A glass-epoxy tube, 32 mm across with a 3 mm wall, insulates a robot's gripper from its arm on 10 kV lines. At the gripper's end a metal plug is bonded 20 mm deep into it, and the plug's shoulder outside is 37 mm across. With 5 kg in the fingers, the plug levers at the tube's end with about 9 N m. We want a piece round the outside of that end which keeps the tube from splitting. The other metal fitting ends 185 mm away from the tube's end, and the insulating length between the two must not get shorter. It works in rain. Sixty a year.

A ring round the tube backs its wall where the plug presses outward. A metal ring long enough to do that would reach further back than the plug and eat into the insulation, so it is laminate, turned from tube and painted.

It is 32 mm long. That is 12 mm more than the plug, so the plug's inner edge, where the levering peaks, lies well inside the ring. The bore is 32.2 mm, which leaves 0.1 mm all round for adhesive.

The outside is 37 mm, flush with the plug's shoulder, which gives a 2.4 mm wall on top of the tube's 3 mm. The end toward the arm has a 1 mm chamfer, and small chamfers in the bore help it over the tube.

CAD program (CadQuery, mm):

```python
"""Ferrule. z runs toward the gripper; the tube's end there is at z = 304."""

import cadquery as cq


class ROD:
    d = 32
    top = 304
    ferrule = 37
    ferrule_length = 32


z = ROD.top - ROD.ferrule_length
part = (
    cq.Workplane("XY", origin=(0, 0, z))
    .circle(ROD.ferrule / 2)
    .circle((ROD.d + 0.2) / 2)
    .extrude(ROD.ferrule_length)
    .faces("<Z")
    .edges(cq.selectors.RadiusNthSelector(1))
    .chamfer(1)
    .edges(cq.selectors.RadiusNthSelector(0))
    .chamfer(0.3)
)

result = part
```
